Design the removable front for an electrical cabinet on a forklift's roof, 120 a year. The cabinet is a steel box 848 mm wide and 383 mm high outside, open at the front. Each end wall has two M4 threads in its outer face, 13 mm behind the open edge, at 110 mm from the top and 110 mm from the bottom. Nothing inside reaches forward of the opening. Under the floor, rubber mounts begin 30 mm behind the open edge and must stay clear. The truck runs indoors, so dust and the odd drip from above are the concern, not hosing down. A fitter must be able to take the front off from the sides with one small key.

A flat sheet would need screws in its face and would leave the joint open to drips. This front is a shallow tray whose flanges reach over the box on all four sides. It is laser-cut from 1.5 mm DC01, bent on the brake and powder coated; the bends stiffen a panel 851 mm wide.

The flanges cover the box by 26 mm, which takes in the threads at 13 and stops 4 mm short of the rubber mounts. Top and bottom have 0.5 mm of clearance. The side flanges lie directly on the end walls, where the screws pull them home, so the coating has to be taken up by their spring. Behind the face, 2.5 mm stays free of the box's edge. The flanges stop short of each corner, so the bends don't collide and the corners need no welding. Four 4.5 mm holes take the M4 screws.

The model, in build123d:

```python
"""Cabinet lid, drawn where it sits on the truck.

x = 0 is the middle of the box, and z is up from the ground. The box's open edge is at y = 152 and faces -y; its underside is at z = 2380 and its top at 2763.
"""

import math
from build123d import *

T1 = 1.52
BOX_X, BOX_Y, BOX_Z = 424, (152, 350), (2380, 2763)


def outline(points):
    """A flat face through corners (u, v) or (u, v, radius)."""
    edges, ends = [], []
    for before, here, after in zip(points[-1:] + points[:-1], points, points[1:] + points[:1]):
        corner = Vector(*here[:2])
        a, b = (Vector(*before[:2]) - corner).normalized(), (Vector(*after[:2]) - corner).normalized()
        radius, half = (here[2] if len(here) > 2 else 0), math.radians(a.get_angle(b)) / 2
        ends.append((corner + a * (radius / math.tan(half)), corner + b * (radius / math.tan(half))))
        if radius:
            edges.append(Edge.make_three_point_arc(ends[-1][0], corner + (a + b).normalized() * (radius / math.sin(half) - radius), ends[-1][1]))
    edges += [Edge.make_line(p[1], q[0]) for p, q in zip(ends, ends[1:] + ends[:1]) if (p[1] - q[0]).length > 1e-6]
    face = Face(Wire.combine(edges)[0])
    return face if face.normal_at().Z > 0 else -face


def grid(us, vs):
    return [(u, v) for u in us for v in vs]


def strip(path, t, r):
    """The section of a sheet whose outside follows path, turning left, with inside bend radius r (or a corner's own)."""
    ways = [(Vector(*b[:2]) - Vector(*a[:2])).normalized() for a, b in zip(path, path[1:])]
    near, far = [], []
    for point, a, b in zip(path, ways[:1] + ways, ways + ways[-1:]):
        across = Vector(-a.Y - b.Y, a.X + b.X) * (t / (1 + a.dot(b)))
        turn, inside = a.cross(b).Z, point[2] if len(point) > 2 else r
        radii = (0, 0) if abs(turn) < 1e-9 else (inside + t, inside) if turn > 0 else (inside, inside + t)
        near.append((point[0], point[1], radii[0]))
        far.append((point[0] + across.X, point[1] + across.Y, radii[1]))
    return near + far[::-1]


def prism(plane, points, low, high):
    """An outline on a plane, drawn out between two heights along the plane's normal."""
    return Solid.extrude(plane.offset(low) * outline(points), plane.z_dir * (high - low))


def rods(plane, diameter, places, low, high):
    """Round bars between two heights along a plane's normal, which cut the screw holes."""
    return [Solid.make_cylinder(diameter / 2, high - low, Plane(plane.from_local_coords((u, v, low)), z_dir=plane.z_dir)) for u, v in places]


def solid(*lumps, less=()):
    """A piece made of several forms, less its hollows."""
    flat = lambda shapes: [s for shape in shapes for s in (shape if isinstance(shape, list) else [shape])]
    with BuildPart() as piece:
        for lump in flat(lumps):
            add(lump)
        for hollow in flat(less):
            add(hollow, mode=Mode.SUBTRACT)
    return piece.part


LID_SCREWS = grid((BOX_Y[0] + 13,), (BOX_Z[0] + 110, BOX_Z[1] - 110))

x, face, lip, r = BOX_X + T1, BOX_Y[0] - 4, BOX_Y[0] + 26, 2
low, high, relief = BOX_Z[0] - T1 - 0.5, BOX_Z[1] + T1 + 0.5, r + T1 + 1
ends = prism(Plane.XY, strip([(-x, lip), (-x, face), (x, face), (x, lip)], T1, r), low + relief, high - relief)
edges = prism(Plane.YZ, strip([(lip, high), (face, high), (face, low), (lip, low)], T1, r), relief - x, x - relief)

result = solid(ends, edges, less=[rods(Plane.YZ, 4.5, LID_SCREWS, -x, x)])
```
